- The fixed outer plate of a spring-closed brake. A lined disc is pressed against its inner face with 490 N.
- Lining: a ring 74 × 58 mm, which must bear over its whole width; 5.7 N m on this face.
- Supports: three spacers, 7 mm across, on an 85 mm circle at 60, 180 and 300 degrees, with an M3 screw through each.
- On the same circle at 90, 210 and 330 degrees lie the M4 socket screws of the brake's magnet, heads 7 mm. A key must reach them with this plate in place.
- A hub 45.1 mm across turns in the middle.
- An encoder stands on the outer face, on two M3 threaded posts at 135 and 315 degrees, same circle.
- The cover's screws run past outside and leave 98 mm across.
- Yearly need: 3,000.

The plate is a friction face and a base for the encoder, so it must be flat. It is laser cut from mild steel, ground on both sides and phosphated. No press tool is needed at this volume.

It is a ring of 94 mm with a 48 mm bore, which clears the hub by 1.4 mm all round and still lies well inside the lining.

Three notches, 9 mm wide and open at the rim, let the magnet's screws and their key pass. Their bottoms lie at 38 mm radius, 1 mm outside the lining, so the friction face stays whole.

The 3.6 mm thickness gives the two posts about seven turns of M3 thread. The holes at the spacers are countersunk for the M3 screws.

The model, in CadQuery:

```python
"""Brake plate."""

import math
import cadquery as cq

CLEAR = {2: 2.2, 2.5: 2.9, 3: 3.4, 4: 4.5, 5: 5.5, 6: 6.6}  # ISO 273 clearance holes
BRAKE_D = 94
BRAKE_PCD = 85
BRAKE_NOTCH = 9
PLATE_T = 3.6
PLATE_BORE = 48
COLLAR_M = 3
LEAF_M = 3


def polar(r, degrees):
    return r * math.cos(math.radians(degrees)), r * math.sin(math.radians(degrees))


def circle(diameter, count, start):
    return [polar(diameter / 2, start + 360 * k / count) for k in range(count)]


BRAKE_SCREWS = circle(BRAKE_PCD, 3, 90)
COLLARS = circle(BRAKE_PCD, 3, 60)
WINGS = circle(BRAKE_PCD, 2, 135)


def notched(bore, *notches):
    """A brake plate's ring, with open notches (places, width) in its rim."""
    ring = cq.Workplane("XY").circle(BRAKE_D / 2).circle(bore / 2).extrude(PLATE_T)
    for points, width in notches:
        for x, y in points:
            notch = (
                cq.Workplane("XY")
                .center(width / 2, 0)
                .slot2D(2 * width, width)
                .extrude(PLATE_T)
                .rotate((0, 0, 0), (0, 0, 1), math.degrees(math.atan2(y, x)))
                .translate((x, y, 0))
            )
            ring = ring.cut(notch)
    return ring


plate = (
    notched(PLATE_BORE, (BRAKE_SCREWS, BRAKE_NOTCH))
    .faces(">Z")
    .workplane(origin=(0, 0, PLATE_T))
    .pushPoints(COLLARS)
    .cskHole(CLEAR[COLLAR_M], 2 * 1.12 * COLLAR_M, 90)  # ISO 10642
    .faces(">Z")
    .workplane(origin=(0, 0, PLATE_T))
    .pushPoints(WINGS)
    .hole(LEAF_M)
)

result = plate
```
